A generator stands upright on a mower's deck, with live studs on top. It needs a guard against falling tools and swinging cables that still lets cooling air through.

Measured from the generator's axis at the deck's top, right and forward positive:

- Generator: 128 mm across, studs up to 126 mm high.
- Its two M8 nuts, 80 mm to each side, slide 15 mm fore and aft to set the belt. A socket wrench must reach them from above with the guard on.
- Three 6.5 mm cables enter from above through an M25 gland at (-20, -45) and bend forward, two of them to the studs.
- Fixing: M6 bolts from above at 122.5 mm to each side, at -45 and 40.
- Drive motors stand 139 mm to each side above the fixing level; a wall stands 90 mm behind.
- 600 a year.

The guard carries no load but a hand or a dropped spanner, so 1 mm DC01 will do. Bent to a hat, it needs four bends and no welding, and its open front and rear let the generator's fan breathe.

Inside it is 214 mm wide and 165 high. That leaves 39 mm above the studs, enough for the cables to turn. Over its walls it measures 216 mm, which leaves 31 mm to the motor on each side. Its feet span 268 mm and lie below the motors.

The top has a 25.4 mm hole for the gland. Two slots, 22 mm wide and 52 long, follow the nuts through their whole travel and pass a socket for M8. Belt tension can then be set without taking the guard off.

Feet at both sides take the four bolts in 6.6 mm holes. The guard is 132 mm long and ends 72 mm behind the axis, short of the wall.

The model, in CadQuery:

```python
"""Generator cover. The origin lies at the deck's top, 200 mm ahead of the generator's axis; x points right, y forward, z up."""

import cadquery as cq

SIDES = (1, -1)  # right, left
CLEAR = {3: 3.4, 4: 4.5, 5: 5.5, 6: 6.6, 8: 9, 10: 11}  # ISO 273 clearance holes
GLAND_D = 25
GENERATOR_Y = -200
GENERATOR_EAR = 80
GENERATOR_SLIDE = 30
TRAY_X = 110
TRAY_FLANGE = 24
TRAY_BOLTS = [(s * (TRAY_X + 12.5), y) for y in (-245, -160, 110) for s in SIDES]
GUARD_REAR, GUARD_FRONT, GUARD_H, GUARD_GLAND, T_GUARD, SOCKET_SLOT_W = -272, -140, 165, (-20, -245), 1, 22  # generator cover


def edges_at(places):
    """A test for edges along y that lie at these (x, z), on either side."""
    return lambda e: any(
        abs(abs(e.Center().x) - x) < 1e-3 and abs(e.Center().z - z) < 1e-3 for x, z in places
    )


half = [(TRAY_X + TRAY_FLANGE, 0), (TRAY_X - 3, 0), (TRAY_X - 3, GUARD_H)]
outer = [
    (TRAY_X + TRAY_FLANGE, T_GUARD),
    (TRAY_X - 3 + T_GUARD, T_GUARD),
    (TRAY_X - 3 + T_GUARD, GUARD_H + T_GUARD),
]
profile = [(-x, z) for x, z in half] + half[::-1] + outer + [(-x, z) for x, z in outer[::-1]]

guard = (
    cq.Workplane("XZ", origin=(0, GUARD_FRONT, 0))
    .polyline(profile)
    .close()
    .extrude(GUARD_FRONT - GUARD_REAR)
)

# inside and outside of the bends
guard = guard.edges("|Y").filter(edges_at([half[2], outer[1]])).fillet(T_GUARD)
guard = guard.edges("|Y").filter(edges_at([half[1], outer[2]])).fillet(2 * T_GUARD)

guard = (
    guard.copyWorkplane(cq.Workplane("XY"))
    .pushPoints(TRAY_BOLTS[:4])
    .circle(CLEAR[6] / 2)
    .cutBlind(T_GUARD)
)

guard = (
    guard.copyWorkplane(cq.Workplane("XY", origin=(0, 0, GUARD_H)))
    .pushPoints([GUARD_GLAND])
    .circle((GLAND_D + 0.4) / 2)
    .cutBlind(T_GUARD)
)

# a socket reaches the nuts that hold the belt's tension
guard = (
    guard.copyWorkplane(cq.Workplane("XY", origin=(0, 0, GUARD_H)))
    .pushPoints([(s * GENERATOR_EAR, GENERATOR_Y) for s in SIDES])
    .slot2D(GENERATOR_SLIDE + SOCKET_SLOT_W, SOCKET_SLOT_W, 90)
    .cutBlind(T_GUARD)
)

result = guard
```
